A metal bar, 20 mm wide and 120 mm long, holds down a 6 kg lead battery in a vehicle, and something must lie between the two; four are needed a year. The bar crosses the battery's 77 mm width and is drawn down by two 6 mm rods, 50 mm to each side of the battery's centreline. The battery's terminals, 12 mm in diameter and 8 mm high, stand 25 mm to each side of that line. When the battery is changed, the bar is lifted and slid out over both live terminals. Battery cases vary slightly in height, and the vehicle shakes when it crosses pipes.

The pad has to grip, take up small differences in height and insulate. A strip of 2 mm NBR does all three, and it withstands oil and damp. It is cut flat by laser, so it needs no mould or punch, and glued under the bar so that it leaves with it.

It is 20 mm wide like the bar and 76 mm long, just inside the battery's width. The terminals span 62 mm over their outer edges, so the pad covers them with 7 mm to spare at each end if the bar is lowered onto them on its way out. Bare metal there would short the battery. The rods stay 9 mm clear of its ends.

A flat pad alone would guard only the bar's underside. The bar's long edges are bare aluminium, 5 mm high, and with the pad resting on the case they lie 2 to 7 mm above it, level with the 8 mm terminals: a bar that is slid out too low would touch both and short the battery. So a strip cut from the same 2 mm rubber, 76 mm long and 7 mm high, is glued on each long edge of the bar, level with the pad's ends and underside. It covers the pad's edge too, so that no terminal reaches the bar's lower corner between strip and pad. Over both strips the rubber is 24 mm wide.

Tightened by hand, the rubber gives about 0.3 mm, which keeps some force on the case when the vehicle shakes. The pad's corners are square, so that it meets the strips over its whole length.

The part in CadQuery (millimetres):

```python
"""Clamp pad."""

import cadquery as cq

CLAMP_PAD = (20, 76, 2)
EDGE_STRIP = (2, 76, 7)  # covers a long edge of the bar, 5 high, and the pad's edge under it


def either_side(size):
    return -size / 2, size / 2


pad = cq.Workplane("XY").rect(*CLAMP_PAD[:2]).extrude(CLAMP_PAD[2])

# the strips are cut flat too, and drawn as they are glued on
strips = (
    cq.Workplane("XY")
    .pushPoints([(x, 0) for x in either_side(CLAMP_PAD[0] + EDGE_STRIP[0])])
    .rect(*EDGE_STRIP[:2])
    .extrude(EDGE_STRIP[2])
)

result = pad.union(strips)
```
